An engine turns this shaft at up to 3,500 rpm, and it drives the rubber impeller of a sea water pump with 1.5 N m and up to 200 N of side load from water pressure at 66.9 mm from the engine's mounting face, the datum for all positions here. At −6.5 it enters a cross slot 6 mm wide and 8 mm deep; it runs in two 5/8 in lip seals (3 to 9.35 and 20 to 26.35) and a sleeve of 15.92 mm bore (27.6 to 53), and is fitted through them from the far end. It carries a washer of 13.6 mm bore (56.35 to 59.55), a drive insert of 12.04 mm bore with a flat 4.9 mm from the axis (59.55 to 74.55), which must be held endwise, and a second such washer up to 77.75, short of a cover at 78; 2,000 a year.

Sea water and rubbing lips call for 316 stainless, turned from bar, with the tang and drive flat milled and the journal ground. At 15.86 mm it suits stock 5/8 in seals and leaves 0.06 mm of play in the sleeve.

The tang is 5.5 mm thick for 0.5 mm of play in the slot. The journal's 1.1 mm chamfer starts at 13.7 mm, so it opens the seal lips instead of cutting them.

At 56.35 the shaft steps down to 11.96 mm, and the shoulder bears on the first washer. Bending there is 200 N × 10.55 mm / 168 mm³ = 13 MPa before the notch effect. One flat, 4.8 mm from the axis, drives the insert. Beyond the insert, a groove takes a 1 mm wire ring, which is 13 mm outside and so hides in the second washer's bore. The end stops 0.6 mm short of the cover.

The model, in CadQuery:

```python
"""Shaft."""

import cadquery as cq

cover_z = 78
chamber_depth = 22.2
floor_z = cover_z - chamber_depth
shaft_d, shoulder_chamfer = 15.86, 1.1  # 5/8 inch, for the seals and the sleeve
tang_z = -12.5
tang_l = 7.5
tang_d = 13
tang_t = 5.5
tang_chamfer = 0.4
end_d, end_chamfer, end_gap, flat_at = 11.96, 0.8, 0.6, 4.8
wire_d, ring_groove_d, ring_groove_r, ring_play = 1, 11, 0.6, 0.25  # for a DIN 7993 A12 ring
impeller_w = 22.5
insert_l = 15
washer_t = 3.2
recess_depth = (impeller_w - insert_l) / 2
insert_z = floor_z + recess_depth  # the rubber impeller is 0.3 wider than its chamber is deep; here it starts at the chamber floor, in use both ends share the squeeze
shoulder_z, shaft_end = insert_z - washer_t, cover_z - end_gap
flat_z, ring_z = insert_z - 1, insert_z + insert_l + ring_play + wire_d / 2

tang_root = tang_z + tang_l
tang = (
    cq.Workplane("XY", origin=(0, 0, tang_z))
    .circle(tang_d / 2)
    .extrude(tang_l)
    .intersect(
        cq.Workplane("XY", origin=(0, 0, tang_z))
        .box(tang_t, shaft_d, tang_l, centered=(True, True, False))
    )
    .faces("<Z")
    .edges()
    .chamfer(tang_chamfer)
)

journal, end = shaft_d / 2, end_d / 2
body = (
    cq.Workplane("XZ")
    .polyline([
        (0, tang_root),
        (journal - shoulder_chamfer, tang_root),
        (journal, tang_root + shoulder_chamfer),
        (journal, shoulder_z),
        (end, shoulder_z),
        (end, shaft_end - end_chamfer),
        (end - end_chamfer, shaft_end),
        (0, shaft_end),
    ])
    .close()
    .revolve(360, (0, 0), (0, 1))
)
ring_groove = (
    cq.Workplane("XZ")
    .moveTo(ring_groove_d / 2 + ring_groove_r, ring_z)
    .circle(ring_groove_r)
    .revolve(360, (0, 0), (0, 1))
)

# drive flat, with a lead-in for the insert
flat = (
    cq.Workplane("YZ")
    .polyline([
        (flat_at, flat_z),
        (shaft_d, flat_z),
        (shaft_d, shaft_end),
        (flat_at - end_chamfer, shaft_end),
        (flat_at, shaft_end - end_chamfer),
    ])
    .close()
    .extrude(shaft_d, both=True)
)

result = body.cut(ring_groove).union(tang).cut(flat)
```
